A spring-loaded arm presses a measuring wheel onto a tree stem. Design the tube on which the arm pivots.

Two fixed lugs, with inner faces 110 mm apart, hold a 25 mm pin. Your tube turns on it by 10° each way, in two bronze bushes that are 32 mm outside and 25 mm long. The arm's two side plates are 8 mm thick, with 90 mm between their inner faces, centred between the lugs. They are welded round the tube.

Wheel and spring together load the pivot with about 2 kN. It sits low on the head in bark, resin and water, so it must take grease from outside, through a nipple with an M8 thread between the plates. Twelve are needed each year.

The load is light: 2 kN on two bushes is 2,000 / (2 × 25 × 25) = 1.6 MPa. Welding and greasing decide the shape. S355 hollow bar, 45 mm outside with a 29 mm bore, welds well to the arm plates and needs little machining.

The tube is 109 mm long, which leaves 0.5 mm at each lug. It stands 1.5 mm out of each plate, so the plates can't rub on the lugs.

Each end is bored to 32 mm, 25 mm deep, for its bush, with a small chamfer for pressing in. The wall there is 6.5 mm. The seats are only rough bored at first and finished after the plates are welded on, because the heat pulls them out of round.

Between the bushes the 29 mm bore leaves a ring of space round the pin. An 8 mm hole at mid-length leads into it, so one nipple feeds both bushes.

The part in CadQuery (millimetres):

```python
"""Arm tube."""

import cadquery as cq

SMALL_BUSH_D = 32
ARM_LUG_Y = 55

ARM_TUBE_D, ARM_TUBE_BORE, ARM_TUBE_L, ARM_BUSH_L = 45, 29, 2 * ARM_LUG_Y - 1, 25

result = (
    cq.Workplane("XY")
    .circle(ARM_TUBE_D / 2)
    .circle(ARM_TUBE_BORE / 2)
    .extrude(ARM_TUBE_L)
    .cut(cq.Workplane("XY").circle(SMALL_BUSH_D / 2).extrude(ARM_BUSH_L))
    .cut(cq.Workplane("XY", origin=(0, 0, ARM_TUBE_L - ARM_BUSH_L)).circle(SMALL_BUSH_D / 2).extrude(ARM_BUSH_L))
    .edges(cq.selectors.RadiusNthSelector(1))
    .edges("<Z or >Z")
    .chamfer(0.5)
    .cut(cq.Workplane("YZ", origin=(0, 0, ARM_TUBE_L / 2)).circle(8 / 2).extrude(-ARM_TUBE_D))
)
```
